- Links two cross beams outside a vehicle's hull, so that the suspension dampers do not twist them. It also carries a plastic wear strip for the track above.
- Datum: the front end of the part, lengths to the rear.
- It rests on the flat tops of the beams, whose centres are at 30 and 840 mm.
- Damper eyes are at 205 and 1,015 mm. At each, a pair of bracket plates rises past the part's sides. Their inner faces are 48 mm apart, and they are welded to it.
- Load: 6 kN upward at the rear damper, 3.4 kN at the front one.
- The wear strip is 25 mm wide and has M5 countersunk screws at 55, 365, 675 and 985 mm.
- Wet and muddy; 100 a year.

The gap between the bracket plates settles the width: a round tube of 48 mm fills it, and can be welded along both sides without packing.

The worst bending is behind the rear beam. If this part took the whole damper load, 6 kN at 145 mm from the beam's rear face would make 0.87 kN m. A 48 × 3 mm tube has a section modulus of 4.5 cm³, so the stress is about 190 MPa. That leaves too little in S235, so I use S355. In a shock of twice the load the brackets, which are welded to the beam too, must take their share.

The 3 mm wall also gives an M5 thread almost four turns, enough for a wear strip that only needs holding down. The four holes are drilled and tapped through the upper wall in a jig, so no nuts are needed inside the tube.

It is sawn to 1,040 mm, which carries it 25 mm past the last damper eye. Its open ends have their edges broken.

The model, in build123d:

```python
"""Stringer. Along z from its front end; -y is up."""

from build123d import *

EDGE_BREAK = 0.4  # on the free edges of the plates, sheets and tubes that are too large to tumble
STRINGER_D, STRINGER_WALL, STRINGER_Y = 48, 3, (-440, 600)
SKID_SCREWS = 4
SHEET = 2
LOW = (Align.CENTER, Align.CENTER, Align.MIN)
FORWARD = Rot(90, 0, 0)
SKID_Y = (STRINGER_Y[0] + 20, STRINGER_Y[1] - 20)
SKID_SCREW_YS = [SKID_Y[0] + 35 + k * (SKID_Y[1] - SKID_Y[0] - 70) / (SKID_SCREWS - 1) for k in range(SKID_SCREWS)]


def round_tube(diameter, wall, length, start_mitre=0):
    """A tube along z from 0."""
    with BuildPart() as tube:
        with BuildSketch(Plane.XY.offset(-diameter * bool(start_mitre))):
            Circle(diameter / 2)
            Circle(diameter / 2 - wall, mode=Mode.SUBTRACT)
        extrude(amount=length + diameter * bool(start_mitre))
        if start_mitre:
            split(bisect_by=Plane.XY.rotated((0, -start_mitre, 0)))
    return tube.part


def sheet_edges(sheet, thickness=SHEET):
    """Its outline and windows, along both faces. The screw holes stay square."""
    def through(edge):
        return edge.geom_type == GeomType.LINE and abs(edge.length / thickness - 1) < 0.02

    return [edge for face in sheet.faces() if any(map(through, face.edges())) for edge in face.edges() if not through(edge) and not edge.is_closed]


def end_edges(tube):
    """Outside and inside, at both ends of a tube along z."""
    return tube.faces().filter_by(Plane.XY).edges()


def dressed(blank, free_edges=sheet_edges):
    with BuildPart() as sheet:
        add(blank)
        chamfer(free_edges(sheet.part), EDGE_BREAK)
    return sheet.part


def stringer_blank():
    return round_tube(STRINGER_D, STRINGER_WALL, STRINGER_Y[1] - STRINGER_Y[0])


with BuildPart() as stringer:
    add(dressed(stringer_blank(), end_edges))
    with Locations(*(Pos(0, 0, y - STRINGER_Y[0]) * FORWARD for y in SKID_SCREW_YS)):
        Cylinder(2.5, STRINGER_D, align=LOW, mode=Mode.SUBTRACT)

result = stringer.part
```
